A small bench robot turns on its base because a servo on the turning part walks its gear round a gear that stands still. Please design the still one.

- Datum: the vertical turning axis, and the base's seat, a Ø30 face.
- A hollow metal post passes through on a Ø17 spigot. Its Ø33.5 collar presses down 10 mm above the seat.
- Four M3 screws rise from the base into the post, on a Ø23 circle at 45° to the base's axes. They pass through your gear.
- The servo's gear has its axis 36 mm away and turns one to one. It will copy your tooth form. The servo can be shifted ±0.5 mm when fitted.
- The servo stalls at 1.2 N m.
- Dry room, no grease. Ten a year.

One to one at 36 mm centres means a 36 mm pitch circle. I choose module 2 with 18 teeth: module 1 would leave teeth about 1.6 mm thick, only a few printed beads.

At stall a tooth carries 1.2 N m / 18 mm = 67 N. Over the 10 mm face that bends it with 67 / (10 × 2 × 0.31) = 11 MPa, about a quarter of what PETG bears. So it is printed, solid and flat, with the layers in the plane of the tooth load. Ten a year would never repay a mould or a gear cutter.

The bore is 17.2 mm, with a lead-in for the post. The four 3.2 mm holes leave 2.4 mm to the tooth roots. Teeth are thinned for only 0.1 mm of backlash, since shifting the servo takes out the rest.

The model, in CadQuery:

```python
"""Fixed gear. z = 0 is the base's underside, 21.5 mm below the seat that the gear stands on."""

import math
import cadquery as cq

LEAD_IN = 0.4
WAIST_MODULE, WAIST_TEETH, WAIST_BACKLASH, GEAR_Z = 2, 18, 0.1, (21.5, 31.5)
POST_SPIGOT_D = 17
POST_PCD = 23


def polar(radius, angle):
    return radius * math.cos(math.radians(angle)), radius * math.sin(math.radians(angle))


def gear_outline(plane, module, teeth, backlash, first):
    """Involute teeth of 20 degrees; one tooth points at the angle first."""
    pitch_r = module * teeth / 2
    base_r, root_r, tip_r = pitch_r * math.cos(math.radians(20)), pitch_r - 1.25 * module, pitch_r + module

    def unrolled(r):
        return math.tan(math.acos(base_r / r)) - math.acos(base_r / r)

    def half(r):
        return math.degrees((math.pi * module - backlash) / (4 * pitch_r) + unrolled(pitch_r) - unrolled(max(r, base_r)))

    outline = plane.moveTo(*polar(root_r, first - half(root_r)))
    for k in range(teeth):
        middle = first + 360 * k / teeth
        outline = (
            outline
            .lineTo(*polar(base_r, middle - half(base_r)))
            .threePointArc(polar(pitch_r, middle - half(pitch_r)), polar(tip_r, middle - half(tip_r)))
            .lineTo(*polar(tip_r, middle + half(tip_r)))
            .threePointArc(polar(pitch_r, middle + half(pitch_r)), polar(base_r, middle + half(base_r)))
            .lineTo(*polar(root_r, middle + half(root_r)))
        )
        if k < teeth - 1:
            outline = outline.lineTo(*polar(root_r, middle + 360 / teeth - half(root_r)))
    return outline.close()


bore_d = POST_SPIGOT_D + 0.2

gear = gear_outline(
    cq.Workplane("XY", origin=(0, 0, GEAR_Z[0])), WAIST_MODULE, WAIST_TEETH, WAIST_BACKLASH, -90
).extrude(GEAR_Z[1] - GEAR_Z[0])

# A bore with a lead-in chamfer at its mouth.
gear = gear.faces(">Z").workplane(origin=(0, 0, GEAR_Z[1])).cskHole(bore_d, bore_d + 2 * LEAD_IN, 90)

gear = (
    gear.faces(">Z").workplane(origin=(0, 0, GEAR_Z[1]))
    .polarArray(POST_PCD / 2, 45, 360, 4)
    .hole(3.2)
)

result = gear
```
